- Closes the dry housing of a pool robot over motor, battery and electronics.
- Datum: centre of the sealing face, up positive.
- Base below: O-ring on a line 87 × 153 with corners of 16.5. Screws of 2.9 mm come up through it at (±51, ±16), (±51, ±42), (±49.5, ±68) and (±28, ±84), reaching 7.7 in. The base plate is 128 × 182. Inside the O-ring a rim of 81.7 × 147.7 stands 2 above the sealing face and locates the lid.
- Inside: a circuit board, its top at 71.5, with four charge lights that must be seen from above.
- Two charging pins, 4 mm with an 8.5 collar, pass the rear wall at x ±5, height 61.3, collar seat at y −70. Each has an O-ring of 1.5 cord and, inside, a solder tag, 8 across and 0.5 thick, under an M4 nut.
- The outer shell leaves 86 of height in the middle and slopes in to both ends.
- 2 m of water, 20 kPa; 20,000 a year.

The lights must show through, so the whole lid is clear polycarbonate. That saves a window and its seal, and the material is tough enough for 16 screws.

It is a deep bell, 81.7 mm high with 3 mm walls. The sides lean in, most of all towards the ends near the top, so it clears the outer shell and the core pulls out freely. The sealing face is flat, because the groove is in the base.

A flange runs out under all the screw bosses. A ring rib, 9 mm high, ties the bosses to each other, and a short rib ties each one to the wall, which stiffens the flange between screws. Each pilot hole is 9 mm deep and lies outside the wall, so no water gets in along a thread.

At the rear a flat pad carries both pins. Each hole has a seat 1.2 mm deep for its O-ring, a squeeze of a fifth. One slide forms pad, seats and holes together. The nuts' flats lie under a low ceiling inside, so no spanner is needed.

The model, in CadQuery:

```python
"""Motor lid. z counts from the floor under the robot: the sealing face, the brief's datum, lies at LID_Z = 143.3."""

from math import atan2, cos, degrees, radians, sin, tan
import cadquery as cq

WALL = 3  # of the sealed housing
SMALL = dict(d=2.9, pilot=2.3, boss=6, clear=3.3)
PUMP_ROOF_Z = 138
BASE_Z = PUMP_ROOF_Z + WALL
SEAL_LINE = (43.5, 76.5)
SEAL_R = 16.5
GROOVE = (4, 2.3)
LID_Z = BASE_Z + GROOVE[1]
LID = [(LID_Z, 44, 77), (192, 42.5, 75.5), (217, 38, 58), (225, 35, 37)]  # height and half sizes
SCREW_LINE = 7.5  # the lid's screws stand this far outside the O-ring
LID_STATIONS = [(SEAL_LINE[0], 16, 0), (SEAL_LINE[0], 42, 0), (SEAL_LINE[0] - 1, 65.6, 20), (28, SEAL_LINE[1], 88)]  # x, y on the O-ring, and the way out
PIN_GLAND = (7.6, 1.2)
PIN_X, PIN_Z, PIN_D, PIN_Y = 5, 204.6, 4, (-101.5, -70, -59.5)  # charging pins: tip, collar and tail
PIN_COLLAR = (8.5, 1.5)
PIN_WALL = 3.5
SIGNS = [(1, 1), (-1, 1), (-1, -1), (1, -1)]


def outline(x0, x1, y0, y1, z, r=0):
    """A rectangle at height z, with corners of radius r."""
    sketch = cq.Sketch().rect(x1 - x0, y1 - y0)
    if r:
        sketch = sketch.vertices().fillet(r)
    return sketch.moved(cq.Location(cq.Vector((x0 + x1) / 2, (y0 + y1) / 2, z)))


def prism(x0, x1, y0, y1, z0, z1, draft=1, r=0):
    """That outline at z0, narrowing toward z1 by the draft angle."""
    d = tan(radians(draft)) * (z1 - z0)
    return (
        cq.Workplane()
        .placeSketch(outline(x0, x1, y0, y1, z0, r), outline(x0 + d, x1 - d, y0 + d, y1 - d, z1, r and r - d))
        .loft(ruled=True)
    )


def posts(points, d, height, draft=0.6):
    """Bosses or core pins that stand on the sealing face, d across at their tips."""
    root = d / 2 + tan(radians(draft)) * height
    return cq.Workplane(origin=(0, 0, LID_Z)).pushPoints(points).circle(root).extrude(height, taper=draft)


LID_PLACES = [
    cq.Location(cq.Vector(sx * x, sy * y, 0), cq.Vector(0, 0, 1), degrees(atan2(sy * sin(radians(out)), sx * cos(radians(out)))))
    for x, y, out in LID_STATIONS
    for sx, sy in SIGNS
]
LID_SCREWS = [(place * cq.Location(cq.Vector(SCREW_LINE, 0, 0))).toTuple()[0][:2] for place in LID_PLACES]


def seal_ring(grow, z0, z1, draft=0):
    """The plan of the O-ring's line, moved out by grow."""
    x, y = SEAL_LINE[0] + grow, SEAL_LINE[1] + grow
    return prism(-x, x, -y, y, z0, z1, draft, SEAL_R + grow)


def lid_body(inset=0):
    heights = [LID_Z - bool(inset), LID[1][0] - inset * 0.3, LID[2][0] - inset * 0.7, LID[3][0] - inset]
    sections = []
    for (_, x, y), z, lean in zip(LID, heights, (1, 1, 0.75, 0.2)):
        half_x, half_y = x - inset, y - inset * lean
        sections.append(outline(-half_x, half_x, -half_y, half_y, z, 17 - inset))
    body = cq.Workplane().placeSketch(*sections).loft(ruled=True)
    if inset:  # room for the charging pins' tags and nuts; the nuts' flats lie under its ceiling, which keeps them from turning
        back = PIN_Y[1] + PIN_WALL - tan(radians(0.5)) * (PIN_Z - 190)
        return (
            body
            .union(prism(-10, 10, back, -40, 190, PIN_Z + 3.6, 0.5))
            .union(prism(-10, 10, back, back + 1.6, 190, PIN_Z + 4.3, 0.5))
        )
    return body.union(prism(-13, 13, PIN_Y[1] - 0.8, -40, 190, PIN_Z + 6.5, 1, 3))


def cut_pin_seats(body):
    """A hole and an O-ring's gland for each charging pin, and one flat for both collars."""
    half = PIN_COLLAR[0] / 2 + 0.3
    seat = cq.Workplane("XZ", origin=(0, PIN_Y[1], PIN_Z))
    body = body.cut(seat.rect(2 * (PIN_X + half), 2 * half).extrude(4).edges("|Y").fillet(half - 0.2))
    for d, deep in ((PIN_D + 0.1, PIN_WALL + 2), PIN_GLAND):
        pins = cq.Workplane("XZ", origin=(0, PIN_Y[1], PIN_Z)).pushPoints([(-PIN_X, 0), (PIN_X, 0)])
        body = body.cut(pins.circle(d / 2).extrude(-deep))
    return body


def make_motor_lid():
    """The flange runs out under all the screws' bosses; a rib joins them to each other, and another each to the wall."""
    rib = seal_ring(SCREW_LINE + 1.1, LID_Z, LID_Z + 9, 1).cut(seal_ring(SCREW_LINE - 1.1, LID_Z, LID_Z + 9, -1))
    lid = (
        lid_body()
        .union(seal_ring(SCREW_LINE + 3.9, LID_Z, LID_Z + WALL, 1))
        .union(rib)
        .union(posts(LID_SCREWS, SMALL["boss"] + 0.8, 11))
    )
    web = prism(-1.5, SCREW_LINE - 2, -1.2, 1.2, LID_Z, LID_Z + 10).val()
    for place in LID_PLACES:
        lid = lid.union(cq.Workplane(obj=web.moved(place)))
    lid = lid.cut(lid_body(WALL))
    lid = lid.cut(posts(LID_SCREWS, 2.45 - 0.01 * 9, 9))  # the cored holes for thread-forming screws
    return cut_pin_seats(lid)


result = make_motor_lid()
```
